On the side of a robot's turning column is a machined seat where a user may later bolt on equipment of his own; until then it needs covering against oil, dust and knocks. The seat is flat and upright, with four M5 threads on a 92 x 30 mm rectangle; from the outer threads it reaches 25 mm past one end, 15 mm past the other, 13 mm below and 12 mm above. Nothing else loads the piece, it must come off with a hand tool, and we build 200 robots a year.

A flat cover is all this needs, so I laser cut it from 3 mm mild steel sheet and paint it. Steel of that thickness takes a knock without denting into the seat, and at 130 x 55 mm it weighs only 0.17 kg.

The outline follows the seat to within a millimetre, so the machined face is covered and no broad lip is left to catch on. The corners are rounded to 7 mm because the piece sits where people pass.

Four 5.5 mm holes take the M5 screws with enough play that no drilling jig is needed. The pattern is off centre, 24 mm from one end and 14 mm from the other, as the seat's is. There are no bends and no threads: the laser does everything but the deburring and the paint.

The model, in CadQuery:

```python
"""Service plate. x runs along the seat from the turning column's axis, y is the height above the underside of the robot's base, and z = 0 is the outer face."""

import cadquery as cq

CLEAR = {3: 3.4, 4: 4.5, 5: 5.5, 6: 6.6, 8: 9, 10: 11, 12: 13.5, 16: 18}


def grid(first, second):
    return [(a, b) for a in first for b in second]


SERVICE_SCREWS = grid((16, 108), (247, 277))
THIN = 3.04

# covers a seat for a user's equipment
result = (
    cq.Workplane("XY")
    .box(130, 55, THIN, centered=False)
    .translate((-8, 235, 0))
    .edges("|Z")
    .fillet(7)
    .cut(cq.Workplane("XY").pushPoints(SERVICE_SCREWS).circle(CLEAR[5] / 2).extrude(THIN))
)
```
